Inside a door lock this piece links the bolt to the cylinder's cam and carries the peg that a locking lever catches; positions are from the cylinder's axis with the bolt thrown 16 mm, X toward its tip, Y up. The bolt has a seat 12 mm long from X = 45.5, under a lid 4.9 mm above it, in a channel 15.3 mm wide, with 3.5 mm rivet studs at (47.9, 2.8) and (52.9, -2.8), and the peg's 4.7 mm tenon goes at (32, 16). A fixed 5 mm dowel at (-22, 16) must guide it and stop it 0.5 mm past each end of the stroke; the cam, 5 mm wide and 15 mm in radius on a 16.5 mm hub, has to carry it along; fixed 12 mm bosses stand at (48, ±16) and a wall at X = -45. A 1 kN push on the bolt ends at the peg; 30,000 a year, greased.

Cam and dowel both work on its edges, so the tail is a flat plate: C45, 2.5 mm thick, pierced, blanked, hardened to 45 HRC and zinc plated. Steel this hard takes up hydrogen in the plating bath and could crack at the neck, so within four hours of plating it is baked overnight at about 200 °C.

A tongue 14.4 mm wide lies on the bolt's seat and steps up, 1 mm clear of the boss, to a long arm above the cam's hub. The arm's lower edge at Y = 8.6 passes the hub by 0.35 mm. The neck between them is about 7 mm wide; at 1 kN it bends with 1000 N x 11.3 mm / 20.4 mm³, about 600 MPa with the direct load, which is why the plate is hardened.

The cam's notch is 6.2 mm wide and ends 0.6 mm beyond the cam's tip. Its mouth has 38 degree ramps, so that the cam can wedge a pushed-back bolt forward. The cam's flank slides on the mouth's corners as it drives the bolt, and a sharp hardened edge would scrape it, so the blanking tool rounds all four to 0.5 mm.

The dowel's slot is 22 x 5.25 mm: 22 - 5 leaves the 16 mm stroke and 0.5 mm at each end. Stud and tenon holes have 0.2 mm of play for riveting.

The part in FreeCAD (millimetres):

```python
"""Tail. Drawn where it lies with the bolt thrown."""

from math import radians, tan
import FreeCAD as App
import Part
from FreeCAD import Vector

EDGE = 65.5  # from the cylinder's axis to the bolt end
BOLT_D = 15
STROKE = 16
BOLT_L = 36
SEAT_L = 12
STUD_D = 3.5
RIVET_PLAY = 0.2
STUDS = [(2.4, 2.8), (7.4, -2.8)]  # from the bolt's heel; staggered, so that the tail fits one way up only
PLATE_T = 2.5
TAIL_LOW, TAIL_TOP, TALON_W, TALON_LEAD, TALON_RAMP, TALON_R = 8.6, 23.5, 6.2, 1.3, 38, 0.5
OVERRUN = 0.5
PIVOT_X = -22
PIVOT_Y = 16
DOWEL_D = 5
DOWEL_PLAY = 0.25
PEG_X = 32
TENON_D = 4.7
FORE = 48
CLAMP_BOSS = 12
CAM_R = 15

heel, neck = EDGE + STROKE - BOLT_L, FORE - CLAMP_BOSS / 2 - 1
front, back, half = heel + SEAT_L - RIVET_PLAY, PIVOT_X - 6, BOLT_D / 2 - 0.3
left, right = STROKE / 2 - TALON_W / 2, STROKE / 2 + TALON_W / 2
ramp = TALON_LEAD / tan(radians(TALON_RAMP))


def upright_edges(shape):
    return [e for e in shape.Edges if e.BoundBox.ZLength > PLATE_T / 2]


def in_mouth(edge):
    c = edge.CenterOfMass
    return 0 < c.x < STROKE and c.y < CAM_R


def hole(x, y, d):
    return Part.makeCylinder(d / 2, PLATE_T + 2, Vector(x, y, -1))


points = [
    (front, -half), (front, half), (neck, half), (neck, TAIL_TOP - 5), (neck - 5, TAIL_TOP), (back, TAIL_TOP),
    (back, TAIL_LOW),
    # talon for the cam; its ramps are steep enough for the cam to push a slipped bolt back
    (left - ramp, TAIL_LOW), (left, TAIL_LOW + TALON_LEAD), (left, CAM_R + 0.6),
    (right, CAM_R + 0.6), (right, TAIL_LOW + TALON_LEAD), (right + ramp, TAIL_LOW),
    (heel - half - TAIL_LOW, TAIL_LOW), (heel, -half),
]
outline = Part.makePolygon([Vector(x, y, 0) for x, y in points + points[:1]])
tail = Part.Face(outline).extrude(Vector(0, 0, PLATE_T))

# the four corners of the talon's mouth, rounded because the cam's flank slides on them
tail = tail.makeFillet(TALON_R, [e for e in upright_edges(tail) if in_mouth(e)])

# all other corners
tail = tail.makeFillet(PLATE_T / 2, [e for e in upright_edges(tail) if not in_mouth(e)])

# guide and stops
r = (DOWEL_D + DOWEL_PLAY) / 2
middle = PIVOT_X + STROKE / 2
reach = (STROKE + DOWEL_D + 2 * OVERRUN) / 2 - r
x1, x2 = middle - reach, middle + reach
a, b = Vector(x1, PIVOT_Y - r, -1), Vector(x2, PIVOT_Y - r, -1)
c, d = Vector(x2, PIVOT_Y + r, -1), Vector(x1, PIVOT_Y + r, -1)
guide = Part.Wire([
    Part.LineSegment(a, b).toShape(),
    Part.Arc(b, Vector(x2 + r, PIVOT_Y, -1), c).toShape(),
    Part.LineSegment(c, d).toShape(),
    Part.Arc(d, Vector(x1 - r, PIVOT_Y, -1), a).toShape(),
])
result = tail.cut(Part.Face(guide).extrude(Vector(0, 0, PLATE_T + 2)))

result = result.cut(hole(PEG_X, PIVOT_Y, TENON_D + RIVET_PLAY))
for x, y in STUDS:
    result = result.cut(hole(heel + x, y, STUD_D + RIVET_PLAY))

Part.show(result)
```
